A camera has to hang from the end of a level arm and be set in height by hand. The arm's underside is 20 mm wide, with a slot for M5 nuts along its middle; it ends 10 mm short of the plane of the camera's foot. The foot is a flat upright face with a 1/4-20 UNC thread, and the camera's axis lies 33 mm in front of it. The thread must be adjustable at least from 22 to 33 mm below the arm. Plugging in the camera's cable pushes down on its axis with 50 N, and nothing may stay bent. Fifty a year, for indoor use.

Two faces at a right angle make this a folded angle: 304 sheet, 2.5 mm thick and 20 mm wide like the arm, with legs of 48 mm.

The upright leg has a slot 6.7 mm wide for the 1/4 inch bolt, whose centre can move from 21 to 33.5 mm below the arm. The level leg has the same slot. Two M5 screws sit at its ends, 12.5 mm apart, so the bracket can't swing, and it slides along the arm for setting. Each leg also has two 4 mm holes.

The worst section is at the level leg's inner screw, where the slot leaves 13.3 x 2.5 mm: 50 N x 54 mm gives 195 MPa. 304 bears about 205, so the bracket springs back, with little to spare.

Outline, slots and holes are laser-cut, and one bend finishes it.

The part in build123d (millimetres):

```python
"""Camera bracket."""

import math
from build123d import *

CELL = 20
BRACKET_LEG = 48
BRACKET_T = 2.5
BRACKET_R = 4
BRACKET_SLOT, BRACKET_SLOT_W, BRACKET_HOLES, BRACKET_HOLE = (21, 33.5), 6.7, (12.5, 42), 4  # from the corner, the same on both legs
X = Vector(1, 0, 0)
Z = Vector(0, 0, 1)


def fold(plane, corner, a, b, t):
    """The section of one bend: legs a and b, with their signs, run from the outer corner."""
    (u, v), p, q = corner, math.copysign(t, a), math.copysign(t, b)
    points = [(u, v), (u + a, v), (u + a, v + q), (u + p, v + q), (u + p, v + b), (u, v + b)]
    with BuildSketch(plane) as section:
        Polygon(*points[:: 1 if a * b > 0 else -1], align=None)
        fillet(section.vertices().sort_by_distance((u + p, v + q, 0))[0], t)
        fillet(section.vertices().sort_by_distance((u, v, 0))[0], 2 * t)
    return section.sketch


with BuildPart() as bracket:
    extrude(fold(Plane.XZ, (0, 0), -BRACKET_LEG, -BRACKET_LEG, BRACKET_T), CELL / 2, both=True)
    fillet(bracket.edges().filter_by(Axis.Z).group_by(Axis.X)[0] + bracket.edges().filter_by(Axis.X).group_by(Axis.Z)[0], BRACKET_R)
    for leg in (Plane((0, 0, 0), -X, Z), Plane((0, 0, 0), -Z, X)):
        with BuildSketch(leg):
            with Locations((sum(BRACKET_SLOT) / 2, 0)):
                SlotCenterToCenter(BRACKET_SLOT[1] - BRACKET_SLOT[0], BRACKET_SLOT_W)
            with Locations(*[(at, 0) for at in BRACKET_HOLES]):
                Circle(BRACKET_HOLE / 2)
        extrude(amount=-BRACKET_T, mode=Mode.SUBTRACT)

result = bracket.part
```
